After charging, the M6 filling port of a nitrogen gas spring has to be closed against dirt, and sealed a second time in case the valve inside leaks. The toolroom removes this part at each recharge.

Depths are from the outer end of the steel plug:

- Port thread M6 x 1, 5 mm of full thread, tapped to 6.5.
- Core 5 mm, drilled to a flat floor at 8.
- In the floor, a 2.5 mm throat with a sharp edge. The valve's tip stands in the throat at 8.46 and must not be touched.
- Nothing may stand out of the plug.
- Driven with a 3 mm hexagon key at 1 N m.
- If the valve leaks, up to 480 bar acts in the throat.
- 10,000 a year.

A metal cone pressed on the throat's edge seals without a rubber part that could be lost at a recharge. Brass is softer than the steel edge, so the cone beds in. The full 480 bar on the 2.5 mm throat pushes with 48 x 4.9 = 236 N. Tightening to 1 N m gives about 1 / (0.2 x 0.006) = 830 N.

The cone has an included angle of 120° and is cut off at 2 mm. It dips only 0.14 mm into the throat and stays 0.3 mm short of the valve's tip. It is turned in one chucking with the thread, so it meets the edge squarely.

The screw measures 7.8 mm from its outer face to the sealing line, which leaves it 0.2 mm below the plug's end. The thread is 4.3 mm long, within the port's full thread, and a 4.6 mm nose clears the core beyond it. The socket is drilled 3.1 mm and broached 2.5 mm deep; the drilling runs to 3.3 mm to give the chips room.

CAD program (CadQuery, mm):

```python
"""Port screw. Origin: the socket's mouth. Its cone seats on the throat's edge as a second seal, short of the poppet"""

from math import radians, tan
import cadquery as cq

THREAD_CHAMFER = 0.5
POINT_ANGLE = 59  # half of a drill's point
PORT_D = 6
THROAT_D = 2.5
SCREW_L, SCREW_THREAD_L, SCREW_NOSE_D, SCREW_TIP_D, SCREW_CONE = 7.8, 4.3, 4.6, 2, 60  # its length to the throat's edge; half its cone
KEY_AF, KEY_DEPTH, KEY_PILOT, KEY_PILOT_DEPTH = 3.05, 2.5, 3.1, 3.3  # socket for a 3 mm hexagon key


def lead(large, small, angle):
    """Length of a cone from one diameter to the other, at that angle to the axis."""
    return (large - small) / 2 / tan(radians(angle))


def turned(points):
    """A round solid from its half profile, as (radius, height) points."""
    return cq.Workplane("XZ").polyline(points).close().revolve(360, (0, 0, 0), (0, 1, 0))


cone_z = SCREW_L - lead(SCREW_NOSE_D, THROAT_D, SCREW_CONE)
tip_z = cone_z + lead(SCREW_NOSE_D, SCREW_TIP_D, SCREW_CONE)

screw = turned([
    (0, 0),
    (PORT_D / 2 - THREAD_CHAMFER, 0),
    (PORT_D / 2, THREAD_CHAMFER),
    (PORT_D / 2, SCREW_THREAD_L - THREAD_CHAMFER),
    (PORT_D / 2 - THREAD_CHAMFER, SCREW_THREAD_L),
    (SCREW_NOSE_D / 2, SCREW_THREAD_L),
    (SCREW_NOSE_D / 2, cone_z),
    (SCREW_TIP_D / 2, tip_z),
    (0, tip_z),
])
pilot = turned([
    (0, 0),
    (KEY_PILOT / 2, 0),
    (KEY_PILOT / 2, KEY_PILOT_DEPTH),
    (0, KEY_PILOT_DEPTH + lead(KEY_PILOT, 0, POINT_ANGLE)),
])
key = (
    cq.Workplane("XY")
    .polygon(6, KEY_AF, circumscribed=True)
    .extrude(KEY_DEPTH)
    .rotate((0, 0, 0), (0, 0, 1), 30)
)

result = screw.cut(pilot).cut(key)
```
